Two ball bearings share a hollow shaft, and something must set the distance between their inner rings. One per motor, 1,000 a year.

The outer rings sit against a ledge in an aluminium housing. The ledge is 6.5 mm long with a 69.2 mm bore, and its ends are our datum. The inner rings have a 55 mm bore and are 60.3 mm across outside; the shields beside them must not be touched. The shaft is 54.99 mm. It is pushed through last, when both bearings are already in and nobody can reach the piece, so it must wait near the centre by itself.

A nut then clamps the inner rings together with 3 kN. The bearings need 500 N of preload, although their widths vary from pair to pair. Housing and shaft warm up by about 60 K.

The preload comes from the small difference in length between this spacer and the ledge, so both should grow alike. In steel the spacer would lag the ledge by 6.5 × 11e-6 × 60 = 0.004 mm; I use aluminium 6061-T6.

It is turned from tube to a nominal 6.5 mm. The second face is cut last, to suit the measured pair of bearings and their ledge.

The sleeve is 55.1 mm inside and 58.6 mm outside, so it bears on the inner rings only. With its bore chamfered, 243 mm² of face carries 3 kN at 12 MPa.

A fin round the middle, 1 mm thick and 68.6 mm across, hangs in the ledge's bore with 0.3 mm of play a side. The 0.4 mm chamfers at the bore take up that offset as the shaft enters.

The model, in CadQuery:

```python
"""Bearing spacer. Its fin keeps it centred in the ledge until the shaft is in. It is faced to suit each pair of bearings and its ledge, for a preload of 500 N."""

import cadquery as cq

EDGE = 0.4
LEAD_IN = 0.3
BEARING_W = 9
FRONT_Z, REAR_Z = 32.5, 17
LEDGE_Z = REAR_Z + BEARING_W
SHOULDER_R, LEDGE_R = 29.3, 34.6
SPACER_BORE_R, SPACER_H = 55.1 / 2, FRONT_Z - LEDGE_Z
SPACER_FIN_R, SPACER_FIN_T = LEDGE_R - 0.3, 1


low = (SPACER_H - SPACER_FIN_T) / 2
fin = (
    cq.Workplane("XY", origin=(0, 0, low))
    .circle(SPACER_FIN_R)
    .extrude(SPACER_FIN_T)
    .edges("%CIRCLE")
    .chamfer(LEAD_IN)
)
spacer = (
    cq.Workplane("XY")
    .circle(SHOULDER_R)
    .extrude(SPACER_H)
    .union(fin)
    .faces(">Z")
    .workplane()
    .hole(2 * SPACER_BORE_R)
    .edges(cq.selectors.RadiusNthSelector(0))
    .chamfer(EDGE)
)

result = spacer
```
